The power connector on a motor has two shells. This is the lower one, between the motor's housing and the hood that holds the contacts. Origin: on the housing, plumb below the top of the rear wall; x forward, y to the right, z up, in mm.

- Housing: bare flat seat, four M4 at x = 15 and 65, y = ±20.
- A lead grommet at x = 45 has a 32 flange, which must be pressed down. An earth screw M5 at (14, 9) and a 12 mm hole for the brake's plug at (14, -7) must stay reachable from above.
- Hood: 71 wide. Its joint starts 69 up at the rear and falls forward at 35°. Four M3 screws sit 27 and 60 down the slope, at y = ±32.2.
- The shell must be earthed through its joints.
- IP65; O-rings of 2 mm cord.
- 3,000 a year.

An open box with a slanted rim suits die casting: the die parts on the slant, and 1° of draft frees the walls. A380 also conducts, so the shell is earthed through its two joints if these stay bare. Both are milled and kept free of paint.

Before draft the box is 80 mm long and 71 mm wide. At its foot it is 77.6 by 68.6 mm, so the rear wall's foot stands 1.2 mm forward of the origin. The end walls are 5 mm thick and the sides 9 mm, as they carry an O-ring groove and the M3 threads next to each other. Only 0.85 mm of metal lies between the two. The tightest spot is in the front wall: the groove is cut square to the slant, and its floor comes within 0.78 mm of the inside.

Grooves 1.6 mm deep squeeze the 2 mm cord by 20% while the metal faces meet. The 4 mm floor has one joined opening over lead hole and earth screw, and a round one for the brake's plug. The first is a 27 mm round at the grommet, and its slot for the earth screw reaches 1.5 mm past this round at the side. So the floor presses on the 32 mm flange in a band 2.5 mm wide, narrowing to 1 mm at the slot's end, except where the opening runs on towards the earth screw.

The model, in CadQuery:

```python
"""Connector base.

The origin, y and z are the brief's, but x runs rearward here, so the box lies at negative x.
Names that end in _X are stations along the shaft, counted rearward from the face of the motor's mounting flange.
"""

from math import cos, radians, sin, tan
import cadquery as cq

GLAND_W = 2.5
GLAND_DEPTH = 1.6
PITCH = {2.5: 0.45, 3: 0.5, 4: 0.7, 5: 0.8, 8: 1.25, 12: 1.75}
TAP_DRILL = {2.5: 2.05, 3: 2.5, 4: 3.3, 5: 4.2, 8: 6.8, 12: 10.2}
CLEARANCE = {2.5: 2.9, 3: 3.4, 4: 4.5, 5: 5.5, 8: 9}
DRILL_POINT = 140
LEAD_HOLE_X = 365
EARTH_X = 396
EARTH_Y = 9
BRAKE_PLUG_X = 396
BRAKE_PLUG_Y = -7
BRAKE_PLUG_HOLE = 12
BOX_X, BOX_L, BOX_W, BOX_H, BOX_DRAFT = 410, 80, 71, 69, 1  # BOX_X is its rear wall
WINDOW_DRAFT = 4
JOINT_ANGLE = 35
BOX_SIDE, BOX_WALL, BOX_FLOOR = 9, 5, 4
BOX_SCREW_X = (345, 395)
BOX_SCREW_Y = 20
BOX_M = 4
WINDOW_D, EARTH_WINDOW_W = 27, 12
BASE_RING = (71.5, 58, 6)
JOINT_RING = (90, 57.2, 6)
JOINT_RING_AT = 3.7
HOOD_SCREW_AT = (27, 60)
HOOD_SCREW_Y = 32.2
HOOD_M = 3
HOOD_THREAD = 8.5
BOX_SCREWS = [(x, side * BOX_SCREW_Y) for x in BOX_SCREW_X for side in (-1, 1)]
HOOD_SCREWS = [(-along, side * HOOD_SCREW_Y) for along in HOOD_SCREW_AT for side in (-1, 1)]


def point_length(d):
    return d / 2 / tan(radians(DRILL_POINT / 2))


def drill_depth(m, thread):
    return thread + 2 * PITCH[m]


def tapped_hole(m, thread):
    """A blind tapped hole from z = 0 down."""
    d, depth = TAP_DRILL[m], drill_depth(m, thread)
    return (
        cq.Workplane("XZ")
        .polyline([
            (0, 0),
            (m / 2, 0),
            (m / 2, -thread),
            (d / 2, -thread),
            (d / 2, -depth),
            (0, -depth - point_length(d)),
        ])
        .close()
        .revolve(360, (0, 0, 0), (0, 1, 0))
        .val()
    )


JOINT = cq.Plane(
    origin=(0, 0, BOX_H),
    xDir=(cos(radians(JOINT_ANGLE)), 0, sin(radians(JOINT_ANGLE))),
    normal=(-sin(radians(JOINT_ANGLE)), 0, cos(radians(JOINT_ANGLE))),
)
BOX_FEET = [(x - BOX_X, y) for x, y in BOX_SCREWS]
BASE_GLAND = cq.Plane(origin=(-BOX_L / 2, 0, 0), xDir=(1, 0, 0), normal=(0, 0, -1))
JOINT_GLAND = cq.Plane(
    origin=JOINT.toWorldCoords((-JOINT_RING_AT - JOINT_RING[0] / 2, 0, 0)),
    xDir=JOINT.xDir,
    normal=JOINT.zDir,
)


def rounded(length, width, corner):
    return cq.Sketch().rect(length, width).vertices().fillet(corner)


def gland(plane, length, width, corner):
    """An O-ring's groove about that middle line, from the plane down."""
    island = (
        cq.Workplane(plane)
        .placeSketch(rounded(length - GLAND_W, width - GLAND_W, corner - GLAND_W / 2))
        .extrude(-GLAND_DEPTH)
    )
    return (
        cq.Workplane(plane)
        .placeSketch(rounded(length + GLAND_W, width + GLAND_W, corner + GLAND_W / 2))
        .extrude(-GLAND_DEPTH)
        .cut(island)
    )


def drafted_box(length, width, corner, low, high):
    """A rounded box of that size at its top, drawn in towards its bottom by the draft."""
    inset = (high - low) * tan(radians(BOX_DRAFT))
    return (
        cq.Workplane("XY", origin=(-BOX_L / 2, 0, low))
        .placeSketch(
            rounded(length - 2 * inset, width - 2 * inset, corner - inset),
            rounded(length, width, corner).moved(cq.Location(cq.Vector(0, 0, high - low))),
        )
        .loft(ruled=True)
    )


def connector_base_casting():
    top = BOX_H + 1
    pocket = (
        drafted_box(BOX_L - 2 * BOX_WALL, BOX_W - 2 * BOX_SIDE, 4, BOX_FLOOR, top)
        .faces("<Z")
        .edges()
        .fillet(1)
    )
    casting = drafted_box(BOX_L, BOX_W, 3, 0, top).cut(pocket)

    # windows in the floor
    inset = BOX_FLOOR * tan(radians(WINDOW_DRAFT))
    for x, y, r in (
        (LEAD_HOLE_X - BOX_X, 0, WINDOW_D / 2 + 0.3),
        (BRAKE_PLUG_X - BOX_X, BRAKE_PLUG_Y, BRAKE_PLUG_HOLE / 2 + 0.3),
    ):
        casting = casting.cut(
            cq.Workplane("XY", origin=(x, y, 0))
            .circle(r - inset)
            .workplane(offset=BOX_FLOOR)
            .circle(r)
            .loft(ruled=True)
        )
    slot_w = EARTH_WINDOW_W + 0.6
    slot_l = EARTH_X - LEAD_HOLE_X + slot_w
    casting = casting.cut(
        cq.Workplane("XY", origin=((LEAD_HOLE_X + EARTH_X) / 2 - BOX_X, EARTH_Y, 0))
        .slot2D(slot_l - 2 * inset, slot_w - 2 * inset)
        .workplane(offset=BOX_FLOOR)
        .slot2D(slot_l, slot_w)
        .loft(ruled=True)
    )

    # the slanting joint
    return casting.cut(cq.Workplane(JOINT).rect(3 * BOX_L, 2 * BOX_W).extrude(BOX_H))


base = connector_base_casting()
for face, ring in ((BASE_GLAND, BASE_RING), (JOINT_GLAND, JOINT_RING)):
    base = base.cut(gland(face, *ring))
base = base.cut(
    cq.Workplane("XY").pushPoints(BOX_FEET).circle(CLEARANCE[BOX_M] / 2).extrude(2 * BOX_FLOOR)
)
hood_hole = tapped_hole(HOOD_M, HOOD_THREAD)
base = base.cut(
    cq.Workplane(JOINT).pushPoints(HOOD_SCREWS).eachpoint(lambda loc: hood_hole.moved(loc), True)
)

result = base
```
